- Holds the emergency stop button on the right rear corner of an exoskeleton's hip frame, for a helper walking behind.
- Datum: a point on the corner block's flat top; x forward, y inward, z up.
- Corner block: M4 threads, 9 mm deep, at x = ±8, y = 8. A bolt head 13 mm wide and 8 high stands at x = 24, y = 24 and must stay reachable.
- Button: 16 mm threaded neck, 28 mm collar, nut 20 mm across flats; its contacts reach 34 mm behind the panel. It faces outward, tilted 20° up.
- Its lead leaves inward, toward the battery box.
- Load: a 200 N slap along the button's axis.
- Dry hall, sweat.
- Two a year.

A tilted can on a flat foot would take several set-ups to machine. At two a year it is printed in resin in one piece, standing on its foot.

- **Can:** 34 mm outside, so the button's 28 mm collar sits fully on it. The 29 mm bore leaves 3 mm round the nut's corners. The panel is 2 mm thick with a 16.2 mm hole.
- **Length:** 42 mm covers the 34 mm of contacts and leaves 8 mm for the lead to turn. The inner end is open, so the lead needs no hole of its own.
- **Foot:** 28 × 20 mm, which stays clear of the bolt head. Two 8 mm counterbores leave a 5 mm floor, and M4×12 screws then reach 7 mm into the block.
- **Slap:** 200 N tips the housing about its inner edge and loads each screw with about 250 N.

The model, in CadQuery:

```python
"""Stop housing. Stands on the right corner: x forward, y inward, z up."""

import math

import cadquery as cq

CLEAR = {3: 3.4, 4: 4.5, 5: 5.5, 6: 6.6, 8: 9}
STOP_BUTTON_AT, STOP_TILT, STOP_HOUSING_SCREWS = (-28, 37), 20, ((-8, 8), (8, 8))

tilt = math.radians(STOP_TILT)
panel = cq.Plane(
    origin=(0, *STOP_BUTTON_AT),
    xDir=(1, 0, 0),
    normal=(0, -math.cos(tilt), math.sin(tilt)),
)

foot = cq.Workplane("XY", origin=(0, -4, 0)).box(28, 20, 14, centered=(True, False, False))
button_hole = cq.Workplane(panel).circle(16.2 / 2).extrude(-3)
bore = cq.Workplane(panel).workplane(offset=-2).circle(29 / 2).extrude(-50)
screw_holes = cq.Workplane("XY").pushPoints(STOP_HOUSING_SCREWS).circle(CLEAR[4] / 2).extrude(70)
head_holes = (
    cq.Workplane("XY")
    .workplane(offset=5)
    .pushPoints(STOP_HOUSING_SCREWS)
    .circle(8 / 2)
    .extrude(65)
)

housing = (
    cq.Workplane(panel)
    .circle(17)
    .extrude(-42)
    .union(foot)
    .cut(button_hole)
    .cut(bore)
    .cut(screw_holes)
    .cut(head_holes)
)

result = housing
```
